This is the outer skin of the door on a control cabinet at the back of a driverless forklift. It covers a flat steel frame, 740 × 670 mm with 45 mm corner radii, which carries hinges and seal. Two quarter-turn locks pass through skin and frame, 320 mm right of the middle and 147 and 513 mm above the lower edge. Their bodies are 19 mm across with 27 mm heads, which must bear 16.5 mm out from the frame's face, with room for fingers. The truck's tail allows 134 mm of depth. Rain, sun and knocks are normal; 200 are wanted a year.

At 200 a year an injection mould for a panel this big would never pay. I vacuum-form ABS over one raised tool, trim and drill it, and paint it against the sun. The wall is drawn 3 mm thick. The skin has 1.3 times the area of its outline, so an average of 3 mm takes a 4 mm sheet, and the lock recesses will still come out thinner.

The skin is flush with the frame all round and is glued to it. A thin glue line under its 3 mm edge wouldn't last: over 740 mm and 40 °C of warming ABS grows about 2.3 mm more than steel. The locks hold the skin near its right edge, so the left edge, 690 mm from them, moves by 2.1 mm. That would shear a 3 mm bead by 70% of its thickness. So the rim stands 5 mm off the frame, which brings it down to 42%, on a bead of elastic polyurethane 10 mm wide that also grips the inside of the wall. Rubber blocks 5 mm thick keep the gap while it cures. The walls lean in by 3° so that it leaves the tool. With its bead it stands 83 mm deep, well inside the tail. The front is flat for 260 mm each side of the middle, then slopes back to edges about 14 mm out from the frame. Slopes and rounded edges stiffen the thin sheet and shed water.

Each lock sits in a recess that is open to the side, 52 mm wide. Its floor brings the lock's head to 16.5 mm from the frame and leaves room for fingers. The holes are 19.5 mm. Behind each floor are 13.5 mm of air, so the lock's nut alone would bow the plastic. I put a steel sleeve there, 13.5 mm long, 19.5 mm inside and 27 mm outside, between floor and frame, with washers under the head to make up what the floor has thinned. Sleeves and washers are loose fittings; the program draws only the skin.

CAD program (CadQuery, mm):

```python
"""Door shell, in the truck's axes: X forward, Y left, Z up from the floor under the middle of the front axle.
The frame's outer face lies at x = -1473.5, its middle at y = 0 and its lower edge at z = 1085."""

import math
import cadquery as cq


def tan(degrees):
    return math.tan(math.radians(degrees))


def oblong(u0, u1, v0, v1, r, x):
    """A rectangle with round corners, square to the X axis: (u, v) is (y, z)."""
    outline = cq.Sketch().rect(u1 - u0, v1 - v0).vertices().fillet(r)
    return outline.moved(cq.Location(cq.Vector((u0 + u1) / 2, (v0 + v1) / 2, x)))


CABINET_X = (-1467, -1335)
CABINET_S = 370
CABINET_Z = (1085, 1755)
CABINET_R = 45
DOOR_GAP = 3.5
CABINET_MID, CABINET_HALF = sum(CABINET_Z) / 2, (CABINET_Z[1] - CABINET_Z[0]) / 2
DOOR_X, DOOR_FACE, DOOR_CREASE, DOOR_T = CABINET_X[0] - DOOR_GAP - 3, -1557, 260, 3
LOCK_S = 320
LOCK_X = -1490
LOCK_Z = (1232, 1598)
BEAD_T = 5  # elastic polyurethane between rim and frame


def cabinet_line(inset, x):
    return oblong(inset - CABINET_S, CABINET_S - inset, CABINET_Z[0] + inset, CABINET_Z[1] - inset, CABINET_R - inset, x)


def door_form():
    """The door's inside, run on past its rim."""
    rim, face, floor, half = DOOR_X + 12, DOOR_FACE + DOOR_T, LOCK_X + DOOR_T, 26 + DOOR_T
    slope = (DOOR_X - 14 - DOOR_FACE) / (CABINET_S - DOOR_CREASE)

    recess = (  # for a lock
        cq.Workplane("YZ")
        .placeSketch(*(
            oblong(-450, half + grow - LOCK_S, -half - grow, half + grow, half + grow - 1, x)
            for x, grow in ((floor, 0), (floor - 80, 5))
        ))
        .loft(ruled=True)
        .faces(">X").edges().fillet(6)
    )

    side = face + (400 - DOOR_CREASE) * slope
    creased = (
        cq.Workplane("XY", origin=(0, 0, 1000))
        .polyline([
            (rim + 50, 400), (side, 400), (face, DOOR_CREASE),
            (face, -DOOR_CREASE), (side, -400), (rim + 50, -400),
        ])
        .close()
        .extrude(800)
        .edges("|Z and <X").fillet(17)
    )

    def on_outline(e):
        c = e.Center()
        return e.BoundingBox().xmax < rim - 5 and (
            abs(c.z - CABINET_MID) > CABINET_HALF - CABINET_R or abs(c.y) > CABINET_S - 10
        )

    def on_mouth(e):
        """The edges where a recess opens through the sloping side of the door."""
        c = e.Center()
        return (
            c.y < -280
            and min(abs(c.z - z) for z in LOCK_Z) < 40
            and c.x < face + (-c.y - DOOR_CREASE) * slope + 3
        )

    form = (
        cq.Workplane("YZ")
        .placeSketch(*(cabinet_line(DOOR_T + (DOOR_X - x) * tan(3), x) for x in (rim, face)))
        .loft(ruled=True)
        .intersect(creased)
        .edges().filter(on_outline).fillet(10)
    )
    for z in LOCK_Z:
        form = form.cut(recess.translate((0, 0, z)))
    return form.edges().filter(on_mouth).fillet(3)


# a closed skin around the form
shell = door_form().solids().shell(DOOR_T)

# the rim, trimmed back for the bead
shell = shell.cut(
    cq.Workplane("YZ", origin=(DOOR_X - BEAD_T, 0, CABINET_MID)).rect(900, 900).extrude(60)
)

# behind each, a steel sleeve stands on the frame
shell = shell.cut(
    cq.Workplane("YZ", origin=(LOCK_X, 0, 0))
    .pushPoints([(-LOCK_S, z) for z in LOCK_Z])
    .circle(19.5 / 2)
    .extrude(5)
)

result = shell
```
